A long spray boom rises on two guide rods with racks. One cross shaft joins their pinions so that both ends move alike. Positions count from the shaft's middle.

Polymer bearings with a 16.1 mm bore sit near ±570 mm and at ±1,725 to 1,730 mm. The pinions have 16.1 mm bores and a 28 mm pitch radius, and are fixed by 5 mm cross pins at ±1,645 mm. The shaft goes in endwise through all of these. Its ends should stay within ±1,745 mm.

A 50 N load on one end of the boom puts 1.5 Nm into the shaft; the racks should then differ by less than 1 mm. It turns at 18 rpm in wet air. Sixty are needed yearly.

Twist decides this shaft, not strength. I take 304 tube, 16 mm outside with a 2 mm wall. Between the pins it is 3,290 mm long, and 1.5 Nm turns it by 0.015 rad. At the pinions' 28 mm radius that is 0.4 mm, inside the 1 mm asked. A solid bar would be 1.5 times as stiff but weigh 5.5 kg instead of 2.4 kg.

The outside stays 16 mm all along, because the shaft must slide through four bearings and two pinions. The 16.1 mm bores leave only 0.1 mm, and ordinary stock tube can be that much oversize or more, so the tube is ordered ground to 16 mm +0/−0.1. It then needs no turning: it is sawn to 3,470 mm, and a jig places the two 5 mm cross holes at ±1,645 mm. Both are drilled in the same direction, so the pinions start in line. Each end stands 5 mm past its outer bearing.

Stainless tube runs in polymer bearings without grease or coating.

The model, in build123d:

```python
"""Levelling shaft."""

from collections import namedtuple
from build123d import *

RIGHT = (1, 0, 0)
FRONT = (0, -1, 0)
SIDES = (-1, 1)
Drill = namedtuple("Drill", "at along d depth thread pitch", defaults=(0, 0))  # thread: the tapped length
PITCH = {3: 0.5, 4: 0.7, 5: 0.8, 6: 1, 8: 1.25, 10: 1.5, 12: 1.75}  # ISO metric coarse
ROD_X = 1705
LEVEL_D = 16
LEVEL_WALL = 2
LEVEL_L = 3470
PINION_PIN = 60
LEVEL_HOLES = [Drill((s * (ROD_X - PINION_PIN), LEVEL_D / 2, 0), FRONT, 5, LEVEL_D) for s in SIDES]


def barrel(d, start, way, length, mode=Mode.ADD, sides=0):
    """A cylinder, or a prism of so many sides and that width across flats."""
    with BuildSketch(Plane(start, z_dir=way)) as section:
        if sides:
            RegularPolygon(d / 2, sides, major_radius=False)
        else:
            Circle(d / 2)
    extrude(section.sketch, length, mode=mode)


def bore(d, start, way, length):
    barrel(d, start, way, length, Mode.SUBTRACT)


def drill(holes):
    for hole in holes:
        bore(hole.d, hole.at, hole.along, hole.thread or hole.depth)
        if 0 < hole.thread < hole.depth:
            bore(hole.d - (hole.pitch or PITCH[hole.d]), hole.at, hole.along, hole.depth)


def tube(d, wall, start, way, length):
    barrel(d, start, way, length)
    bore(d - 2 * wall, start, way, length)


with BuildPart() as shaft:
    tube(LEVEL_D, LEVEL_WALL, (-LEVEL_L / 2, 0, 0), RIGHT, LEVEL_L)
    drill(LEVEL_HOLES)

result = shaft.part
```
